Inside each fingertip of a robotic hand, a sliding piece holds the end of the pull line and takes up its slack. Please design it.

It slides in a guide of 7.2 x 4.4 mm section with rounded corners of 0.8 mm. An M2 screw on the guide's centre line draws it toward the tip. The screw reaches 7 mm into the guide from its end wall, and the piece must be adjustable over 3 mm, up to that wall.

The line is a 0.7 mm braid ending in a loop. It comes from the open end of the guide, on the left in the fingers and on the right in the thumb, and pulls up to 42 N. It must never touch the thread. One design should serve all five digits. Twenty-five a year, at room temperature.

The loop hangs on a round-topped lug, 2.2 mm wide, so the braid bends over no sharp edge at the top. Below the lug the loop's two legs draw together and bend round its lower edges. Square edges would cut into the braid there, so both lower edges of each lug are rounded to 0.5 mm. There is a lug on each side of the core, and the same piece fits fingers and thumb. The guide's wall is 0.2 mm away, too close for the 0.7 mm loop to slip off.

At 6.8 x 4 mm the body slides with 0.2 mm of play a side and cannot turn with the screw. It is 7.5 mm long. The screw starts 4 mm deep and ends 7 mm deep, so its tip stays covered and the line never meets the thread.

The lug's root has 8.4 mm², so 42 N gives 5 MPa in shear, well within solid PLA. The roof over each lug slopes at 45° and prints without support. The 1.7 mm pilot is drilled, and the screw forms its own thread.

The model, in build123d:

```python
"""Tendon anchor. The tendon's end loop hangs on either lug, 1.1 from the thread; the guide's walls keep it there."""

import math
from collections import namedtuple
from build123d import *

POCKET_PLAY = 0.2
LEAD_IN = 0.3
PILOT = 1.7
ARM_WALL = 3.6  # back wall of the guide
SLOT_HALF = 3.6
SLOT_FRONT = -0.8
TENSION_Y = 1.4
ANCHOR_H, ANCHOR_CORE = 7.5, 2.1  # it sheathes the screw's tip over all 3 mm of adjustment
BOLLARD_R, BOLLARD_Z = 1.1, 3  # the tendon's loop hangs on a round lug beside the core
BOLLARD_EDGE = 0.5  # radius of the lug's lower edges, where the loop's legs draw together


def frame(origin, z_dir, x_dir=None):
    return Plane(origin, x_dir=x_dir, z_dir=z_dir).location


def spot(place, x=0, y=0, z=0):
    return (place * Pos(x, y, z)).position


def way(place, x=0, y=0, z=0):
    return spot(place, x, y, z) - place.position


CUT = Mode.SUBTRACT
Z = Vector(0, 0, 1)
Hole = namedtuple("Hole", "at along d depth sink", defaults=[0])


def outline(corners, inset=0):
    """Face from anticlockwise corners (u, v, radius), with its edges moved inward by inset."""
    points, ends = [Vector(c[0], c[1]) for c in corners], []
    for k, (_, _, radius) in enumerate(corners):
        a, b = (points[k] - points[k - 1]).normalized(), (points[(k + 1) % len(points)] - points[k]).normalized()
        turn = math.atan2(a.cross(b).Z, a.dot(b))
        inward = Z.cross(a + b).normalized()
        corner = points[k] + inward * (inset / math.cos(turn / 2))
        r = max(radius - inset * math.copysign(1, turn), 0.3) if radius else 0
        run, sag = r * math.tan(abs(turn) / 2), math.copysign(r / math.cos(turn / 2) - r, turn)
        ends.append((corner - a * run, corner + inward * sag, corner + b * run))
    edges = []
    for k, (start, middle, end) in enumerate(ends):
        edges.append(Edge.make_line(ends[k - 1][2], start))
        if corners[k][2]:
            edges.append(Edge.make_three_point_arc(start, middle, end))
    return Face(Wire(edges))


def across(sketch, x0, x1, mode=Mode.ADD, place=Location()):
    """Extrudes a sketch in y and z from x0 to x1."""
    extrude(place * (Plane.YZ.offset(x0) * sketch), x1 - x0, dir=way(place, x=1), mode=mode)


def drill(holes):
    """Holes with their countersinks and drill points."""
    mouth = lambda h: [(h.d / 2 + h.sink, 0, 0), (h.d / 2, 0, h.sink)] if h.sink else [(h.d / 2, 0, 0)]
    sections = [Wire.make_polygon([(0, 0, 0), *mouth(h), (h.d / 2, 0, h.depth), *((r, 0, h.depth + 0.27 * h.d) for r in (h.d / 20, 0))]) for h in holes]
    add([frame(h.at, h.along) * Solid.revolve(Face(s), 360, Axis.Z) for h, s in zip(holes, sections)], mode=CUT)


def u_shape(r, height, centre=0):
    """Half round below its centre, straight sides up to height."""
    with BuildSketch() as s:
        with BuildLine():
            ThreePointArc((-r, centre), (0, centre - r), (r, centre))
            Polyline((r, centre), (r, height), (-r, height), (-r, centre))
        make_face()
    return s.sketch


ANCHOR_HOLES = [Hole((0, 0, ANCHOR_H), -Z, PILOT, ANCHOR_H + 1)]


def anchor_section(play=0):
    return outline([(-SLOT_HALF, SLOT_FRONT, 0.8), (SLOT_HALF, SLOT_FRONT, 0.8), (SLOT_HALF, ARM_WALL, 0.8), (-SLOT_HALF, ARM_WALL, 0.8)], play)


end, roof = SLOT_HALF - POCKET_PLAY, BOLLARD_Z + BOLLARD_R + 1
with BuildPart() as part:
    extrude(Pos(0, -TENSION_Y) * anchor_section(POCKET_PLAY), ANCHOR_H, dir=Z)
    chamfer(part.edges().group_by(Axis.Z)[-1], LEAD_IN)
    with BuildSketch(Plane.XZ):
        Polygon((ANCHOR_CORE, 0), (SLOT_HALF, 0), (SLOT_HALF, roof + SLOT_HALF - ANCHOR_CORE), (ANCHOR_CORE, roof), align=None)
        mirror(about=Plane.YZ)
    extrude(amount=SLOT_HALF, both=True, mode=CUT)
    with BuildSketch(mode=Mode.PRIVATE) as lug:  # upside down, so its lower edges are the topmost corners here
        add(u_shape(BOLLARD_R, BOLLARD_Z))
        fillet(lug.vertices().group_by(Axis.Y)[-1], BOLLARD_EDGE)
    across(Pos(0, BOLLARD_Z) * Rot(0, 0, 180) * lug.sketch, -end, end)
    drill(ANCHOR_HOLES)

result = part.part
```
